- Gives the column screws of a small robot arm their thread, under a folded base whose 3 mm steel top is too thin for one.
- It stays for good on the underside of that top. Datum: the column's axis, front toward −y.
- Eight M5 screws on a 132 mm circle, the first 17° from −y toward +x, reach 6 mm below the top sheet.
- Two 6 mm dowels at (0, ±85) place it against the sheet.
- An M8 screw passes through at (−85, 0).
- Screw heads of the column's bearing, within a 52 mm circle, hang 3 mm below the sheet.
- Room: 240 mm across, 35 mm high, with the M8 screw's head in it.
- Load: 260 N m of tilt from the column.
- Yearly need: 300.

Tilt loads the worst screw with 4 × 260 / (8 × 0.132) = 985 N, which is light for M5. The ring mainly has to offer enough thread and weld cleanly, so it is S235, laser cut from 8 mm plate. The screws use 6 mm of that and don't come out below.

The outside is 190 mm, which leaves 5.5 mm beyond the M8 clearance hole and puts the fillet weld on a wide circle. The bore is 100 mm: it clears the bearing's screw heads and still leaves 13.5 mm of steel inside the threads.

The M5 holes are tapped after cutting. The two dowel holes are made 0.03 mm under 6 mm, so the dowels press in and stay while the ring is welded. A flat ring needs no other machining.

The model, in build123d:

```python
"""Base ring."""

import math
from functools import cache
from build123d import *

BASE_FRONT = -90
CLEAR = {3: 3.4, 4: 4.5, 5: 5.5, 6: 6.6, 8: 9}
PRESS = 0.03
BASE_RING_D = 190
BASE_RING_BORE = 100
BASE_RING_THICK = 8
RING_DOWELS = [(0, 85), (0, -85)]
RING_DOWEL = 6
PEDESTAL_PCD = 132
PEDESTAL_SCREWS = 8
PEDESTAL_CLOCK = 17
STOP_RADIUS = 85
LUG_ANGLE = 90
UP = (Align.CENTER, Align.CENTER, Align.MIN)


def polar(radius, angle):
    return radius * math.cos(math.radians(angle)), radius * math.sin(math.radians(angle))


def circle_of(d, count, start=0):
    return [polar(d / 2, start + k * 360 / count) for k in range(count)]


PEDESTAL_HOLES = circle_of(PEDESTAL_PCD, PEDESTAL_SCREWS, BASE_FRONT + PEDESTAL_CLOCK)
POST_AT = polar(STOP_RADIUS, BASE_FRONT + LUG_ANGLE + 180)


@cache
def make_base_ring():
    with BuildPart() as ring:
        Cylinder(BASE_RING_D / 2, BASE_RING_THICK, align=UP)
        Hole(BASE_RING_BORE / 2)
        with Locations(*PEDESTAL_HOLES):
            Hole(5 / 2)
        with Locations(POST_AT):
            Hole(CLEAR[8] / 2)
        with Locations(*RING_DOWELS):
            Hole((RING_DOWEL - PRESS) / 2)
    return ring.part


result = make_base_ring()
```
